Needed: the roof of a camera drone's electronics bay, 200 a year. It closes the body over four arms, and carries the camera's dampers and the battery. Positions are from the frame's centre, x right and y to the tail.

- Keys on the arms, 24 x 14 mm and 4 mm high, rise into it at (±49.1, ±48.2), their length at 29° to the x axis. Arm thickness varies by 0.2 mm.
- M3 screws come up from below, 12 mm either side of each key across the arm, and must find a thread here.
- Damper screws, M3, come down at (±31.5, −132) and (±51, 76) and also need threads.
- M3 standoffs below at (±30.5, 206), (±30.5, 148), (±65.5, ±32), (±35.5, −84) and (±15, −113).
- 30 mm battery straps at x ±30.5, y 126 and 169.
- A 19 mm wide pilot's camera on the centre line, ahead of y −125, tilts up past the plate.
- 118 N comes down through the dampers, and each arm pushes up with about 250 N.

Twelve screws need threads here, and 4 mm of laminate won't hold an M3 thread that is used often. The plate therefore has 4.2 mm holes for knurled steel press nuts. Each nut sits on the side away from its screw's head, so tightening draws it home. Standoff holes are plain, 3.2 mm.

It is routed from carbon sheet, underside up, because the keys enter there and their mortises need a 0.4 mm lead-in. Mortises are 24.3 x 14.4 mm with relieved corners. The 4 mm thickness leaves the keys flush.

The nose runs forward to y −140 to reach under the front dampers. A notch 20 mm wide and 16 mm deep in its middle lets the pilot's camera tilt up. The tail is 69 mm wide, with 33 mm strap slots and two large openings that save mass.

CAD program (CadQuery, mm):

```python
"""Top plate. Carries the dampers and, behind them, the battery."""

import math
import cadquery as cq

SHEET = 4  # thickness of the plate
PLAY = 0.3  # of a routed key or tenon in its mortise
ARM_PLAY = 0.4  # across an arm, whose sheet varies by 0.2
LEAD_IN = 0.4
RELIEF_R = 1.2  # inside corners of the plates, for a 2 mm cutter
RELIEF_BITE = 0.1  # a relief goes this far past its corner
M3_CLEAR = 3.2
PRESS_NUT_HOLE = 4.2  # takes the knurled shank of a KF2-M3 broaching nut
DIAGONAL = 490
DIAGONAL_ANGLE = 33.3  # from the cross axis
MOTOR_X = DIAGONAL / 2 * math.cos(math.radians(DIAGONAL_ANGLE))
MOTOR_Y = DIAGONAL / 2 * math.sin(math.radians(DIAGONAL_ANGLE))
ARM_ANGLE = 29
SIDES = (1, -1)
CORNERS = [(1, -1), (1, 1), (-1, -1), (-1, 1)]
ARM_T = 14
KEY_OUTER, KEY_INNER = -166, -190
BODY_HALF, TAIL_HALF, NOSE_HALF = 70.5, 34.7, 40
NOSE_Y, TAIL_Y = -140, 210
CHEEK, FRONT_LOBE = (NOSE_HALF, -92, 15), (62, -78, 10)
HAUNCH, TAIL_ROOT = (45, 4), (101, 10)  # X and radius, Y and radius
ROOT_EDGE = -158  # along the arm: a bridge of 7 closes each mortise
LOBE_X, LOBE_Y, LOBE_R = 60, 84.5, 9
NOTCH_HALF, NOTCH_Y = 10, -124  # a 19 mm pilot's camera tilts up into it
ROOT_SCREW_SIDE = 12  # a broaching nut keeps 4.4 from the mortise's edge
TAIL_POST_X = 30.5
NOSE_POST = (15, -113)  # the builder's printed holder for that camera slips over these and reaches under the notch
WAIST_POST, CHEEK_POST, TAIL_POST_Y = (65.5, 32), (35.5, -84), (206, 148)
POSTS = [*[(TAIL_POST_X, y) for y in TAIL_POST_Y], WAIST_POST, (WAIST_POST[0], -WAIST_POST[1]), CHEEK_POST, NOSE_POST]
STRAP_SLOT, STRAP_SLOT_Y = (33, 3.5), (126, 169)
TAIL_HOLE_D, TAIL_HOLE_Y, TAIL_RIB = 43, (179.5, 148), 6
DAMPERS = [(31.5, -132), (51, 76)]


def polar(centre, radius, angle):
    return centre[0] + radius * math.cos(math.radians(angle)), centre[1] + radius * math.sin(math.radians(angle))


def on_arm(along, across, corner=(1, 1)):
    """Plan position of a point beside an arm; across counts away from the x axis."""
    x, y = polar(polar((MOTOR_X, MOTOR_Y), along, ARM_ANGLE), across, ARM_ANGLE + 90)
    return x * corner[0], y * corner[1]


def both_sides(points):
    return [(side * x, y) for x, y in points for side in SIDES]


def mirrored(half):
    """The corners of a whole outline from those right of its centre line."""
    return half + [(-x, y, radius) for x, y, radius in reversed(half)]


def reliefs(corners, radius):
    """Centres of the round reliefs that clear inside corners (x, y, direction of the open side)."""
    return [polar((x, y), radius - RELIEF_BITE, way) for x, y, way in corners]


def root_edge(x):
    edge_x, edge_y = on_arm(ROOT_EDGE, 0)
    return edge_y - (x - edge_x) / math.tan(math.radians(ARM_ANGLE))


KEY_MID = (KEY_OUTER + KEY_INNER) / 2
MORTISES = [on_arm(KEY_MID, 0, corner) for corner in CORNERS]
ROOT_SCREWS = [on_arm(KEY_MID, side * ROOT_SCREW_SIDE, corner) for corner in CORNERS for side in SIDES]

# outline, as corners (x, y, radius)
corners = mirrored([
    (NOTCH_HALF, NOTCH_Y, 2), (NOTCH_HALF, NOSE_Y, 4), (NOSE_HALF, NOSE_Y, LOBE_R),
    CHEEK, FRONT_LOBE, (FRONT_LOBE[0], -root_edge(FRONT_LOBE[0]), 10), (BODY_HALF, -root_edge(BODY_HALF), 6),
    (BODY_HALF, root_edge(BODY_HALF), 6), (LOBE_X, root_edge(LOBE_X), 10), (LOBE_X, LOBE_Y, LOBE_R), (HAUNCH[0], LOBE_Y, HAUNCH[1]),
    (TAIL_HALF, *TAIL_ROOT), (TAIL_HALF, TAIL_Y, 4)])
plate = cq.Workplane("XY").polyline([c[:2] for c in corners]).close().extrude(SHEET)
for x, y, radius in corners:
    plate = plate.edges(cq.selectors.NearestToPointSelector((x, y, SHEET / 2))).fillet(radius)

# mortises, with a lead-in from below
length, width = KEY_OUTER - KEY_INNER + PLAY, ARM_T + ARM_PLAY
mortise = (
    cq.Workplane("XY")
    .rect(length, width)
    .extrude(SHEET)
    .pushPoints(reliefs([(sx * length / 2, sy * width / 2, math.degrees(math.atan2(-sy, -sx))) for sx, sy in CORNERS], RELIEF_R))
    .circle(RELIEF_R)
    .extrude(SHEET)
)
for (x, y), (sx, sy) in zip(MORTISES, CORNERS):
    plate = plate.cut(mortise.rotate((0, 0, 0), (0, 0, 1), sx * sy * ARM_ANGLE).translate((x, y, 0)))
mouths = [edge for wire in plate.faces("<Z").val().innerWires() for edge in wire.Edges()]
plate = plate.newObject(mouths).chamfer(LEAD_IN)

# a round and a crescent opening in the tail
round_y, crescent_y = TAIL_HOLE_Y
crescent = (
    cq.Workplane("XY")
    .center(0, crescent_y)
    .circle(TAIL_HOLE_D / 2)
    .extrude(SHEET)
    .cut(cq.Workplane("XY").center(0, round_y).circle(TAIL_HOLE_D / 2 + TAIL_RIB).extrude(SHEET))
    .edges("|Z")
    .edges(">Y")
    .fillet(1.6)
)
plate = plate.cut(crescent)

plate = (
    plate
    .pushPoints([(0, round_y)])
    .circle(TAIL_HOLE_D / 2)
    .cutBlind(SHEET)
    .pushPoints(both_sides([(TAIL_POST_X, y) for y in STRAP_SLOT_Y]))
    .slot2D(*STRAP_SLOT, 90)
    .cutBlind(SHEET)
    .pushPoints(both_sides(POSTS))
    .circle(M3_CLEAR / 2)
    .cutBlind(SHEET)
    .pushPoints(ROOT_SCREWS + both_sides(DAMPERS))  # the dampers' press nuts lie underneath
    .circle(PRESS_NUT_HOLE / 2)
    .cutBlind(SHEET)
)

result = plate
```
